Job: close the upper half of a toy robot's belly round its hip drive, and bear down on the hip hubs. Datum is the hip axis at mid-width; x sideways, y back, z up, in mm.

- Chest above: floor at z = 18 at mid-width, rising 1° to each side, to z = 18.2 at x = ±12. Two hooks hang at y = -8.9, 3 wide, outer face x = ±11.3, barbs to ±11.9, catching at z = 15.7, tips at 13.4. Round bosses beside them reach down to z = 17.15.
- Keel and cheeks pass out through the back, within x = ±10.5.
- Lower shell: rim at z = 3.1, 28.6 wide, from y = -18.8. Tyres turn behind y = 11.3. Its front loop has a 7 wide window, bar underside at z = 4.25. Its side walls, x = 13.2 to 14.3, have open slots 4.75 wide for the 4.6 hubs.
- Inside turns a gear 19 across, 2.8 wide; outside, discs from x = ±14.5.

The hubs push up with 0.44 N. It comes off by hand. 100,000 a year.

Everything here is assembled from below, so the shell is an open ABS cup, injection moulded with 1.1 mm walls and parted at the lower rim.

The waist slides up over the chest's hooks. A window in each side takes a barb with 0.15 mm of play; two slides form these windows. The side walls bear on the chest floor, and the top edge is notched down to z = 17 for the round bosses. The back is open for 22.6 mm, which clears the keel and cheeks.

At the rim, a tongue on each side drops into the lower shell's slot with 0.1 mm at each flank. A bore of 4.75 mm cuts both tongues, so they close the hub bearings from above and carry the trunk's weight on them.

The front barb is 6.4 mm wide and 0.7 mm proud, with its flat top at z = 4.1, under the loop's bar. Spreading each side by about 0.5 mm frees the hooks.

CAD program (CadQuery, mm):

```python
"""Upper belly shell."""

import math
import cadquery as cq


def polar(start, length, angle):
    return start[0] + length * math.cos(math.radians(angle)), start[1] + length * math.sin(math.radians(angle))


def bearing(start, end):
    return math.degrees(math.atan2(end[1] - start[1], end[0] - start[0]))


def rect(u0, u1, v0, v1, radius=0):
    return [(u0, v0, radius), (u1, v0, radius), (u1, v1, radius), (u0, v1, radius)]


WALL = 1.1
RIB_DRAFT = 0.6
GROOVE_W, GROOVE_DEPTH = 0.8, 0.3
PLAY = 0.1
BARB_LAND = 0.4  # flat between the ramp and the catch of a barb
CATCH_PLAY = 0.15
HIP = (0, 0)
HUB_D = 4.6
CORE_FLOOR = 18
HOOK_Y = -8.9
HOOK_W = 3.0
HOOK_X = 10.3
HOOK_TIP = 13.4
HOOK_CATCH = 15.7
BELLY_X, BELLY_RIM, BELLY_FRONT, BELLY_BACK, BELLY_EDGE, BELLY_DRAFT = 14.3, 3.1, -18.8, 10.6, 3.6, 2.0
PAUNCH = [(BELLY_FRONT, BELLY_RIM), (BELLY_BACK, BELLY_RIM), (BELLY_BACK - 0.3, 13.1, 3.9), (-16.8, 13.1, 6.5)]
WAIST_X, WAIST_FRONT, WAIST_TOP = 12.6, -13.4, CORE_FLOOR + 0.2  # the side walls bear on the chest's drafted floor
FLANK_X, FLANK_FRONT, FLANK_TOP = 14, -4.5, 16.3
BACK_GAP_X = 11.3
PAD, PAD_X, PAD_EDGE = [(-18.4, BELLY_RIM), (-10, BELLY_RIM), (-10, WAIST_TOP), (-15.2, WAIST_TOP), (-15.5, 13.9, 1.5), (-18.1, 10.8, 6)], 9.8, 0.7
BELLY_GAP = [(4.8, 1), (16, 1), (16, 4.8), (7.5, 4.8), (4.8, BELLY_RIM)]
BELLY_GAP_BACK = -5
BOSS_NOTCH = [(BELLY_FRONT, CORE_FLOOR - PLAY), (-10.2, CORE_FLOOR - PLAY), (-10.2, 17), (-5.4, 17), (-5.4, 19), (BELLY_FRONT, 19)]
FRONT_CATCH_Z, FRONT_BARB_OUT, FRONT_BARB_W = 4.1, 0.7, 6.4
JOURNAL_D = HUB_D + 1.5 * PLAY


def moved_in(corners, inset):
    """The same corners with every side moved in by inset."""
    out = []
    for before, corner, after in zip(corners[-1:] + corners[:-1], corners, corners[1:] + corners[:1]):
        way_in = bearing(before, corner)
        turn = (bearing(corner, after) - way_in + 180) % 360 - 180
        radius = corner[2] if len(corner) > 2 else 0
        radius = radius and max(radius - math.copysign(1, turn) * inset, 0.2)
        out.append((*polar(corner, inset / math.cos(math.radians(turn / 2)), way_in + turn / 2 + 90), radius))
    return out


def outline(corners, inset=0):
    """The sketch of an outline."""
    corners = moved_in(corners, inset)
    sketch = cq.Sketch().face(cq.Wire.makePolygon([cq.Vector(u, v, 0) for u, v, _ in corners], close=True))
    for u, v, radius in corners:
        if radius:
            sketch = sketch.reset().vertices(cq.selectors.NearestToPointSelector((u, v, 0))).fillet(radius)
    return sketch.reset()


def block(corners, plane, start, end, lean=0, inset=0):
    """An outline extruded from start to end along its plane's normal. lean is its draft."""
    return cq.Workplane(plane).workplane(offset=start).placeSketch(outline(corners, inset)).extrude(end - start, taper=lean)


def barrel(corners, half, edge, inset):
    """A belly body: its side outline between drafted flanks, with rounded edges."""
    reach = 20
    lean = reach * math.tan(math.radians(BELLY_DRAFT))
    flanks = [(inset - half, BELLY_RIM), (half - inset, BELLY_RIM), (half - inset - lean, BELLY_RIM + reach), (inset - half + lean, BELLY_RIM + reach)]
    corners = [(u, BELLY_RIM if was[1] == BELLY_RIM else v, r) for was, (u, v, r) in zip(corners, moved_in(corners, inset))]
    return (
        block(corners, "YZ", -half, half)
        .intersect(block(flanks, "XZ", -2 * reach, 2 * reach))
        .faces("<X or >X")
        .edges()
        .filter(lambda e: abs(e.Center().z - BELLY_RIM) > PLAY)
        .fillet(edge - inset)
    )


def upper_belly_body(inset=0):
    waist = block(rect(-WAIST_X, WAIST_X, WAIST_FRONT, BELLY_BACK - 0.4, 0.6), "XY", BELLY_RIM + 2, WAIST_TOP, RIB_DRAFT, inset)
    flank = block(rect(-FLANK_X, FLANK_X, FLANK_FRONT, BELLY_BACK - 0.4, 0.6), "XY", BELLY_RIM, FLANK_TOP - inset, RIB_DRAFT, inset)
    pad = [(u, WAIST_TOP if was[1] == WAIST_TOP else v, r) for was, (u, v, r) in zip(PAD, moved_in(PAD, inset))]
    front = block(pad, "YZ", -PAD_X, PAD_X).intersect(
        block(rect(-PAD_X, PAD_X, 2 * BELLY_FRONT, 0), "XY", BELLY_RIM, WAIST_TOP, BELLY_DRAFT, inset)
    )
    if inset < PAD_EDGE / 2:
        front = (
            front.faces("<X or >X")
            .edges()
            .filter(lambda e: e.Center().y < PAD[3][0] + 0.5)
            .fillet(PAD_EDGE - inset)
        )
    return barrel(PAUNCH, BELLY_X, BELLY_EDGE, inset).union(waist).union(flank).union(front)


# The groove down the middle of the shell's front
groove = block(rect(2 * BELLY_FRONT, HIP[0], -20, 20), "YZ", -GROOVE_W / 2, GROOVE_W / 2).cut(upper_belly_body(GROOVE_DEPTH))

# The slits beside the front latch, and the way through the back for the keel and cheeks
slits = block(BELLY_GAP, "XZ", -BELLY_GAP_BACK, 2 - BELLY_FRONT).mirror("YZ", union=True)
back_gap = block(rect(-BACK_GAP_X, BACK_GAP_X, BELLY_BACK - 2 * WALL, BELLY_BACK + 2 * WALL), "XY", BELLY_RIM, WAIST_TOP, RIB_DRAFT)

# The windows in the waist's sides that take the hooks of the chest
hook_windows = block(
    rect(HOOK_Y - HOOK_W / 2 - PLAY, HOOK_Y + HOOK_W / 2 + PLAY, HOOK_TIP + 0.2, HOOK_CATCH + CATCH_PLAY), "YZ", HOOK_X + 0.5, BELLY_X
).mirror("YZ", union=True)

# Room in the waist's top for the front of the chest and its round bosses
boss_notch = block(BOSS_NOTCH, "YZ", -BELLY_X, BELLY_X)

shell = (
    upper_belly_body()
    .cut(groove)
    .cut(upper_belly_body(WALL))
    .cut(slits)
    .cut(back_gap)
    .cut(hook_windows)
    .cut(boss_notch)
)

# Barb under the lower shell's loop
barb = [(BELLY_FRONT, BELLY_RIM), (BELLY_FRONT + 0.6, BELLY_RIM), (BELLY_FRONT + 0.6, FRONT_CATCH_Z), (BELLY_FRONT - FRONT_BARB_OUT, FRONT_CATCH_Z), (BELLY_FRONT - FRONT_BARB_OUT, FRONT_CATCH_Z - BARB_LAND)]
shell = shell.union(block(barb, "YZ", -FRONT_BARB_W / 2, FRONT_BARB_W / 2))

# Tongues that close the hip bearings
tongues = block(rect(PLAY - JOURNAL_D / 2, JOURNAL_D / 2 - PLAY, 1.3, BELLY_RIM), "YZ", BELLY_X - WALL, BELLY_X).mirror("YZ", union=True)
journal = cq.Workplane("YZ").workplane(offset=-BELLY_X - 1).center(*HIP).circle(JOURNAL_D / 2).extrude(2 * (BELLY_X + 1))
shell = shell.union(tongues).cut(journal)

result = shell
```
